This is the sliding leg of a trailer jack. It moves up and down in an outer tube, turns in it for steering, and carries a wheel fork at its foot. Heights are from the wheel's axle.
- Outer tube: 44 mm bore, greased.
- Lifting nut: its 43.6 mm flange rests on the leg's top end at +372 mm. Below the flange is a 37.5 mm spigot, 21 mm long, with a knurled groove 6 mm wide and 36 mm across, centred 14 mm under the flange. The nut must not turn or drop out; it passes on 4.8 N m and the leg's hanging weight, under 60 N.
- Two steel fork arms, 50 mm deep and centred on the axle's height, are fixed on for good, 60 degrees either side of the wheel's direction.
- Load: 2,205 N upward, 168 mm to one side, without yielding.
- Water must drain. 50,000 a year.

Bending rules: 2,205 N x 168 mm = 370 N m. A tube of S355, 43 mm outside with a 2.5 mm wall, has a section modulus of 3,045 mm³ and sees 122 MPa. It has 0.5 mm of play a side in the outer tube, and its 38 mm bore lets the nut's spigot drop in.

The lifting load needs no fastening, since the nut's flange simply sits on the tube's end. To hold the nut against turning and dropping, a bead is rolled 1 mm inward into its groove, 14 mm below the end, where it bites into the knurl.

The tube is 400 mm long and ends 3 mm below the arms, as a land for their welds. It is open at the foot, so water runs out. Sawing, welding and zinc plating come first; the bead is rolled last, over the nut.

CAD program (FreeCAD, mm):

```python
"""Inner tube. A bead is rolled into the lead nut's groove.

z = 0 is the tube's foot; the wheel's axle is at z = 28.
"""

import FreeCAD as App
import Part
from FreeCAD import Vector

INNER_D = 43
INNER_WALL = 2.5
INNER_L = 400
INNER_BORE = INNER_D - 2 * INNER_WALL
GROOVE_AT, GROOVE_W, GROOVE_D = 14, 6, 36  # under the inner tube's end


def bead(r):
    depth = (INNER_BORE - GROOVE_D) / 2
    z = INNER_L - GROOVE_AT
    points = [
        Vector(r, 0, z - GROOVE_W / 2),
        Vector(r, 0, z + GROOVE_W / 2),
        Vector(r - depth, 0, z + GROOVE_W / 2 - depth),
        Vector(r - depth, 0, z - GROOVE_W / 2 + depth),
    ]
    profile = Part.Face(Part.makePolygon(points + points[:1]))
    return profile.revolve(Vector(0, 0, 0), Vector(0, 0, 1), 360)


tube = Part.makeCylinder(INNER_D / 2, INNER_L).cut(
    Part.makeCylinder(INNER_BORE / 2, INNER_L)
)
result = tube.fuse(bead(INNER_BORE / 2)).cut(bead(INNER_D / 2)).removeSplitter()
Part.show(result)
```
